We need the pocket that takes one fork of a telehandler and carries half of a glass manipulator's base. Measure from the mouth.

- Fork: up to 175 × 60 mm; its tip comes to 1,155 mm.
- Clamp: an M24 screw comes down on the centreline at 115 mm, in a threaded boss on the roof. A 20 mm threaded doubler, 160 mm wide, lies under the roof from 15 to 215 mm.
- Cabinet door: held by an M8 screw in the outboard side, at 448 mm and 27 mm below mid-height. The pocket is used on the left and on the right.
- Load: with the pane swung aside, the fork tip presses up under the roof with about 30 kN. The frame hangs on the pocket at 815 mm.

It lives outdoors. We build 80 a year.

The fork and the doubler set the inside: 60 + 20 mm high and 175 mm wide. Rectangular S355 tube of 200 × 100 × 8 mm leaves 184 × 84 mm, so the blade has 4 mm over it under the doubler and 9 mm across. A tube needs only sawing, drilling and tapping, where a pocket built from four plates would need long seams that pull it out of shape.

The tip load acts 340 mm beyond the frame's support: 30 kN × 0.34 m = 10.2 kNm. On a section modulus of about 145 cm³ that is 70 MPa.

The tube is 1,220 mm long, cut square, and ends 65 mm past the fork's tip. The roof has a 25 mm hole that clears the M24 screw, since boss and doubler hold the thread. The door screw's hole goes through both sides, so one piece serves left and right. The 8 mm wall gives M8 a full diameter of thread.

The model, in build123d:

```python
"""Fork tube."""

from functools import cache
from math import radians, tan
from build123d import *

FORK = (200, 100, 8)
FORK_LENGTH = 1220
TOP = 680
UNDER = TOP - FORK[1]
CLAMP_X = 115
CLAMP_THREAD = 24
DOOR_SCREW = (448, 603)
ADD, CUT = Mode.ADD, Mode.SUBTRACT
ON_FLOOR = (Align.CENTER, Align.CENTER, Align.MIN)


def rod(d, a, b, mode=ADD):
    way = Vector(b) - Vector(a)
    with Locations(Plane(a, z_dir=way)):
        Cylinder(d / 2, way.length, align=ON_FLOOR, mode=mode)


def bore(d, a, b):
    rod(d, a, b, CUT)


def tube(section, start, end, mitres=(0, 0)):
    """Rectangular tube along z. A mitre moves its end by tan(angle) for each millimetre of x."""
    width, height, wall, corner = (*section, 2 * section[2])[:4]
    with BuildSketch(Plane.XY.offset(start - width)) as ring:
        RectangleRounded(width, height, corner)
        RectangleRounded(width - 2 * wall, height - 2 * wall, corner - wall, mode=CUT)
    extrude(ring.sketch, end - start + 2 * width)
    for z, mitre, keep in zip((start, end), mitres, (Keep.TOP, Keep.BOTTOM)):
        split(bisect_by=Plane((0, 0, z), z_dir=(-tan(radians(mitre)), 0, 1)), keep=keep)


@cache
def make_fork_tube():
    with BuildPart() as p:
        tube(FORK, 0, FORK_LENGTH)
        bore(CLAMP_THREAD + 1, (0, 0, CLAMP_X), (0, FORK[1], CLAMP_X))
        door_y = DOOR_SCREW[1] - (TOP + UNDER) / 2
        bore(8, (-FORK[0], door_y, DOOR_SCREW[0]), (FORK[0], door_y, DOOR_SCREW[0]))
    return p.part


result = make_fork_tube()
```
